A tool post hangs under an arm and may turn once about its upright axis. Your part is the fixed stop.

Measure up from the brake disc that turns with the post. A loose aluminium ring, 15 thick, lies on the disc. Its hub has a radius of 41, and one raised sector reaches out to 56. That sector has to meet your part from either side, on faces 15 mm each side of the radial line. A screw head, 8 high at a radius of 49, drives the ring round and must pass underneath.

Above is a fixed steel bracket with its underside at 44. Inside is a fixed steel collar, 84 in diameter, from 24 up to the bracket. A brake body starts at a radius of 58. Count on a 300 N push at a handle 0.5 m out. Sixty a year.

A push of 150 N m at a radius of 49 arrives as 3.1 kN, sideways, near the lower end.

The lug is a plain block, 30 wide to suit the ring's faces and 12 thick. It fills radii 42 to 54, so it clears the ring's hub by 1 mm and the brake by 4. It hangs 34.5 down from the bracket and ends 9.5 over the disc. The screw head passes 1.5 below it, while the ring overlaps it by 5.5.

Even if only the bracket held it, bending would be 3,100 × 32 / 1,800 = 55 MPa. It is welded to the collar as well, which shortens that lever to about 12 mm. S355 suits a part that gets knocked. The ring's contact face sees about 47 MPa, harmless for aluminium. The block is cut by laser and needs no machining.

CAD program (FreeCAD, mm):

```python
"""Swivel stop lug. Welded under the brake bracket and to the spindle's collar, so that the stop's blow passes the floating caliper by.
Drawn lying flat: y = 0 is its top edge, at the bracket, and y points up; z = 0 is its back, at the collar.
The heights below count from a pin low on the post, which puts the top of the disc at 993"""

import FreeCAD as App
import Part
from FreeCAD import Vector

NECK_END = 1047
BRACKET_T = 10
BRACKET_Z = NECK_END - BRACKET_T
HUB_Z = 865
HUB_H = 123
TOOL_DISC_T = 5
TOOL_DISC_TOP = HUB_Z + HUB_H + TOOL_DISC_T
SWIVEL_LUG_W, SWIVEL_LUG_T, SWIVEL_LUG_LIFT = 30, 12, 9.5  # the last over the disc: the stop screw's head passes under it

lug_h = BRACKET_Z - TOOL_DISC_TOP - SWIVEL_LUG_LIFT
lug = Part.makeBox(SWIVEL_LUG_W, lug_h, SWIVEL_LUG_T, Vector(-SWIVEL_LUG_W / 2, -lug_h, 0))

result = lug
Part.show(result)
```
